- Carries a phase annulus, a glass disc 18 mm across and 2 mm thick, so that it can be centred in a microscope's condenser.
- It lies in a round pocket of the phase slider, 25 mm across and 6.5 mm deep, with an 18 mm light hole in the floor.
- Two screws with flat 3 mm tips push it from the front, at right angles to each other. Opposite each is a spring 3.1 mm across that pushes with about 2.5 N. All four act 3 mm above the pocket's floor.
- It must move 1 mm each way from the centre, stay flat on the floor and never shade the light hole unevenly.
- The slider passes under a fixed roof just above the pocket, so nothing may stand out.
- Two in each instrument: 800 a year.

The cell has to slide sideways but never lift, and nothing can hold it down from above. Its outside is therefore a cone, from 23 mm near the bottom to 20.6 mm at the top. The screws and springs bear on that slope and press the cell down as well as across. At about 12° the slope gives a downward share of 0.22. Dry steel on anodised aluminium has a friction of about 0.2 to 0.4, which can cancel that. The screw tips and spring ends therefore get a trace of grease, kept off the glass, which brings friction down to 0.1 to 0.15.

- **Travel:** 23 mm in a 25 mm pocket gives 1 mm each way, and the pocket's wall is the stop.
- **Light:** the bore is 16 mm. Moved 1 mm off centre, its edge just reaches that of the 18 mm hole below, so the hole never cuts into the light.
- **Glass seat:** an 18.1 mm recess with a ledge about 1 mm wide, 3 mm up. The glass ends 1 mm below the rim, which guards it.
- **Height:** 6 mm, so the cell stays 0.5 mm inside the pocket.

Every surface is round about one axis, so it is turned from 6061 and black anodised.

CAD program (build123d, mm):

```python
"""Annulus cell."""

from build123d import *

ANNULUS_D = 18
GLASS_SEAT = 3
CELL_D = 23
CELL = ([(CELL_D, 0), (CELL_D, 0.5), (20.6, 6)], [(16, 0), (16, GLASS_SEAT), (ANNULUS_D + 0.1, GLASS_SEAT), (ANNULUS_D + 0.1, 6)])  # screws and springs bear on the cone and keep it down


def turned(outside, bore=()):
    """A round piece. A bore that ends on diameter 0 is blind."""
    first, last = outside[0][1], outside[-1][1]
    inside = [*bore, (0, last)] if bore and bore[-1][0] == 0 else bore or [(0, first), (0, last)]
    with BuildPart() as piece:
        with BuildSketch(Plane.XZ):
            Polygon(*[(d / 2, z) for d, z in dict.fromkeys([*outside, *inside[::-1]])], align=None)
        revolve(axis=Axis.Z)
    return piece.part


result = turned(*CELL)
```
